- Job: ties the left and right drive plates of a tracked carrier together and helps to carry its hull.
- Datum: the machine's centre plane (y = 0) and the beam's own axis (z = 0).
- Drive plates: flat, upright, inner faces at y = ±405 mm. They are also welded to the track frames, which take the lengthwise thrust.
- Hull rails: two, 60 mm wide, centred at y = ±200, undersides at z = +40.
- A sheet guard hangs from the underside at z = −40, on M8 bolts at y = ±130.
- Loads: each belt pulls lengthwise with 6.4 kN at y = ±485. At worst the whole loaded machine also rests on this beam alone, with 5.9 kN coming up on each side at y = ±485.
- Surroundings: mud, stones, wash water.
- 25 a year.

The rails and the guard lie 80 mm apart in height, so a standard 80 × 80 tube fits between them without packers. Sawn to 810 mm, it fills the space between the plates and is welded to both.

The weight bends it with 5.9 kN × 285 mm from track to rail. On a 5 mm wall that gives about 55 MPa beside the guard's holes. The belt's pull, 80 mm outside the plate's face, adds 16 MPa. Some 70 MPa in S355 leaves room for shocks.

The only machining is two M8 threads in the underside for the guard. They also let the air out while the ends are welded shut. Powder coat keeps the mud off.

CAD program (CadQuery, mm):

```python
"""Drive beam."""

import cadquery as cq

TRACK_Y = 485
MOTOR_PLATE_T = 20
BEAM_W = 120
CROSS_TUBE = 80
BELLY_BOLT_Y = (-130, 130)


def hollow_section(w, h, wall, length):
    bore = cq.Workplane("XY").box(w - 2 * wall, length, h - 2 * wall).edges("|Y").fillet(wall)
    return cq.Workplane("XY").box(w, length, h).edges("|Y").fillet(2 * wall).cut(bore)


def drill(d, depth, z, points):
    """Holes from their mouths along +Z."""
    return cq.Workplane("XY", origin=(0, 0, z)).pushPoints(points).circle(d / 2).extrude(depth)


beam = hollow_section(CROSS_TUBE, CROSS_TUBE, 5, 2 * (TRACK_Y - BEAM_W / 2 - MOTOR_PLATE_T))
beam = beam.cut(drill(8, 10, -CROSS_TUBE / 2, [(0, y) for y in BELLY_BOLT_Y]))

result = beam
```
